Around the right-hand wheel of a bench grinder (152 x 19 mm, 3,450 rpm) goes a guard that catches hot grit and the pieces of a burst wheel, leaves the front open for work and carries the tool rest and eye shield; 20,000 are made a year. From the motor's end face on the shaft axis, with z outward, x rearward and y up, the wheel's middle is at z = 47 and a cover closes the guard at z = 68; the motor offers a 26 mm register, 3 mm high, and M4 threads at radius 24 (90, 210 and 330 degrees). On the plane z = 19 the rest's bracket needs M6 threads at (-38, -58) and (-16, -58), and the shield's arm an M5 bolt at (-25, 68) and a 5 mm peg at (-25, 80); a 32 mm hose cuff arrives from the motor side at (110, -5), and the rest brings 150 N down, 112 mm ahead of the shaft.

So many seats on one thin shell call for a die casting, in A380. Everything draws along the shaft. Inside and outside both have 3 degrees of draft, so the rim stays 2.5 mm thick; the back wall is 3 mm. A band 3 mm proud stiffens the open edge.

The rim runs about 12 mm outside the wheel and opens at the back into a pocket, from which a spigot with a 26 mm bore leads into the hose.

The M6 threads get pads 13 mm deep and the M5 one 9 mm. The deepest ends 5.5 mm short of the wheel. The M5 bolt goes in from inside, and the peg beside it is cast on.

A hub reaches back to the motor, with a 3.5 mm floor under the M4 screws. The rest twists it with 150 x 0.112 = 16.8 Nm; three screws at 2.5 kN hold about 27 by friction.

Two of the three cover screws stand in the round-nosed lips of the work opening, which stiffens its edges.

Whether the shell holds a burst wheel is still open. At 3,450 rpm a third of the 760 g wheel carries about 48 J, A380 is brittle, and no sum here shows that a rim of 2.5 mm, or 5.5 under the band, stops it. Before the grinder is sold, wheels must be burst at full speed inside guards from the first castings, with their covers on; pieces may leave by the open front, but if one breaks through a wall, or the guard itself breaks up, the walls must be thickened; the model still has the 2.5 mm rim and the 3 mm back wall.

CAD program (CadQuery, mm):

```python
"""Right guard."""

import cadquery as cq
from math import atan2, cos, degrees, hypot, radians, sin, tan

DRAFT, WALL = 2, 3                                  # die castings
CLEAR = {4: 4.5, 5: 5.5, 6: 6.6}                    # clearance holes
REGISTER_D = 26
HUB_SCREW_R = 24
GUARD_WALL = 19
GUARD_LIP = 29
GUARD_L = 68
GUARD_R, GUARD_DRAFT, RIM_T, HUB_R, HUB_FOOT, HUB_FLOOR = 91.5, 3, 2.5, 38, 32, 3.5
BAND_H, BAND_W, BAND_ARC = 3, 28, (-116, 102)
UPPER_LIP, LOWER_LIP, REAR_BOSS, LIP_INSET = 116, 226, 330, 10
COVER_SCREW_R, BOSS_R, COVER_TAP_L = 86.5, 6.2, 13
PORT, PORT_BULGE, PORT_D, PORT_BORE, PORT_END = (110, -5), 24, 32.1, 26, -11     # the spigot takes a 32 mm hose cuff
PAD_L = 13
STUD_PAD_L = 9
BRACKET_BOLTS = [(-38, -58), (-16, -58)]
DEFLECTOR_STUD = (5, 25)
SHEET = 2
ARM_Y = -25
ARM_T = 3
CLAMP_Z = 68
PEG_Z = 80
PEG_D = 5.1


def polar(r, angle):
    return r * cos(radians(angle)), r * sin(radians(angle))


GUARD_PADS = [*[(at, 6, PAD_L) for at in BRACKET_BOLTS], ((ARM_Y, CLAMP_Z), DEFLECTOR_STUD[0], STUD_PAD_L)]
HUB_SCREWS = [polar(HUB_SCREW_R, a) for a in (90, 210, 330)]
COVER_SCREWS = [polar(COVER_SCREW_R, a) for a in (UPPER_LIP, LOWER_LIP, REAR_BOSS)]


def turned(*points):
    """A solid of revolution about Z from corners (r, z) or (r, z, radius)."""
    profile = cq.Sketch().polygon([p[:2] for p in (*points, points[0])])
    for x, y, r in (p for p in points if len(p) == 3):
        profile = profile.reset().vertices(cq.selectors.NearestToPointSelector((x, y, 0))).fillet(r)
    return cq.Workplane("XZ").placeSketch(profile.reset()).revolve(360, (0, 0, 0), (0, 1, 0))


def drafted(outline, z0, z1, angle=GUARD_DRAFT):
    """A solid that has the outline at z0 and narrows toward z1."""
    wire = outline.moved(cq.Location((0, 0, z0)))
    return cq.Workplane("XY").add(wire).toPending().extrude(z1 - z0, taper=angle)


def boss(at, r, z0, z1, angle=DRAFT):
    """A drafted round boss or core pin with the radius r at its tip, z1."""
    length = abs(z1 - z0)
    return cq.Solid.makeCone(r + length * tan(radians(angle)), r, length, (*at, z0), (0, 0, z1 - z0))


def drill(points, d, z0, z1):
    return cq.Workplane("XY", origin=(0, 0, z0)).pushPoints(points).circle(d / 2).extrude(z1 - z0)


def sector(a0, a1, inset=0, reach=125):
    """The wedge between two angles, with its sides moved in by inset."""
    mid, half = (a0 + a1) / 2, (a1 - a0) / 2
    x, y = polar(inset / sin(radians(half)), mid)
    points = [(x, y), *[(x + u, y + v) for u, v in (polar(reach, mid + k * half / 3) for k in range(-3, 4))]]
    return cq.Wire.makePolygon([(u, v, 0) for u, v in points], close=True)


def port_slot(r):
    """The slot with end radius r that runs out to the port."""
    x, y = PORT[0] * 0.6, PORT[1] * 0.6
    dx, dy = PORT[0] - x, PORT[1] - y
    return cq.Workplane("XY").center(x, y).slot2D(2 * hypot(dx, dy) + 2 * r, 2 * r, degrees(atan2(dy, dx))).val()


def rounded(plate, x_max, r):
    """The outline of a plate, with its corners short of x_max rounded."""
    outline = plate.faces("<Z").wires().val()
    return outline.fillet2D(r, [v for v in outline.Vertices() if v.X < x_max])


def guard_plan():
    """The outline where guard and cover meet: a disc with the dust pocket behind and the work opening in front."""
    plate = (
        cq.Workplane("XY").circle(GUARD_R).extrude(1)
        .union(drafted(port_slot(PORT_BULGE), 0, 1, 0))
        .cut(drafted(sector(UPPER_LIP, LOWER_LIP, LIP_INSET), 0, 1, 0))
        .union(cq.Workplane("XY").circle(HUB_R).extrude(1))
    )
    return rounded(plate, GUARD_R, 7)


def guard_room():
    floor, lean = GUARD_WALL + WALL, (GUARD_L - GUARD_LIP) * tan(radians(GUARD_DRAFT))
    plate = (
        cq.Workplane("XY").circle(GUARD_R - RIM_T).extrude(1)
        .union(drafted(port_slot(PORT_BULGE - RIM_T), 0, 1, 0))
    )
    room = drafted(rounded(plate, GUARD_R - RIM_T - 1, 9), GUARD_L, floor)
    room = room.faces("<Z").edges().fillet(1.5)
    room = room.union(drafted(sector(UPPER_LIP, LOWER_LIP), GUARD_L, floor))
    room = room.cut(boss(COVER_SCREWS[2], BOSS_R, floor, GUARD_L, 1.5))
    for angle in (UPPER_LIP, LOWER_LIP):        # the lips of the opening end in round noses
        lip = (
            cq.Workplane("XY").center(*polar(COVER_SCREW_R + 30, angle))
            .slot2D(60 + 2 * BOSS_R, 2 * BOSS_R, angle).val()
        )
        room = room.cut(drafted(lip, GUARD_L, floor, -1.5))
    # stiffens the edge of the opening
    bead = drafted(sector(UPPER_LIP, LOWER_LIP, LIP_INSET - lean - WALL - 0.5, 140), floor, GUARD_LIP)
    bead = bead.cut(boss((0, 0), HUB_R - lean - WALL - 0.5, GUARD_LIP, floor, GUARD_DRAFT))
    room = room.cut(bead)
    for at, size, length in GUARD_PADS:
        room = room.cut(boss(at, size / 2 + 2.5, floor, GUARD_WALL + length, GUARD_DRAFT))
        room = room.union(boss(at, size / 2 - 1.1, GUARD_WALL + length, GUARD_WALL))
    for at in COVER_SCREWS:
        room = room.union(boss(at, 1.6, GUARD_L, GUARD_L - COVER_TAP_L))
    room = room.union(turned(
        (0, 0), (REGISTER_D / 2 + 0.2, 0), (REGISTER_D / 2 + 0.4, HUB_FLOOR), (HUB_FOOT - 2.5, HUB_FLOOR, 1),
        (HUB_R - 6.5, 15), (HUB_R - 6, floor), (0, floor),
    ))
    return room.union(boss(PORT, PORT_BORE / 2, floor, PORT_END, 1.5))


def guard_casting():
    guard = drafted(guard_plan(), GUARD_L, GUARD_WALL)
    guard = guard.faces("<Z").edges().fillet(2.5)

    # the band's ends lean in with the draft, so the gap between them is widest toward the motor
    band_lean = BAND_W * tan(radians(GUARD_DRAFT))
    band = cq.Workplane("XY").add(
        cq.Solid.makeCone(GUARD_R + BAND_H - band_lean, GUARD_R + BAND_H, BAND_W, (0, 0, GUARD_L - BAND_W), (0, 0, 1))
    )
    band = band.cut(drafted(sector(BAND_ARC[1], BAND_ARC[0] + 360, -band_lean), GUARD_L - BAND_W, GUARD_L))
    guard = guard.union(band)

    guard = guard.union(turned(
        (0, 0), (HUB_FOOT, 0, 2), (HUB_R - 3.2, 12, 10), (HUB_R - 2.8, GUARD_WALL + WALL), (0, GUARD_WALL + WALL),
    ))
    guard = guard.union(boss(PORT, PORT_D / 2, GUARD_WALL, PORT_END, 1))
    guard = guard.union(boss((ARM_Y, PEG_Z), PEG_D / 2 - 0.15, GUARD_WALL, GUARD_WALL - ARM_T - SHEET))
    for at in COVER_SCREWS:
        guard = guard.union(boss(at, BOSS_R - 0.7, GUARD_L, GUARD_WALL, 1))
        guard = guard.cut(boss(at, 2.1, GUARD_WALL, GUARD_L - COVER_TAP_L, 1.2))
    return guard.cut(guard_room())


guard = (
    guard_casting()
    .cut(drill(HUB_SCREWS, CLEAR[4], 0, HUB_FLOOR))
    .cut(drill(COVER_SCREWS, 5, GUARD_L - COVER_TAP_L - 3, GUARD_L))
)
for at, size, length in GUARD_PADS:
    guard = guard.cut(drill([at], size, GUARD_WALL, GUARD_WALL + length))

result = guard
```
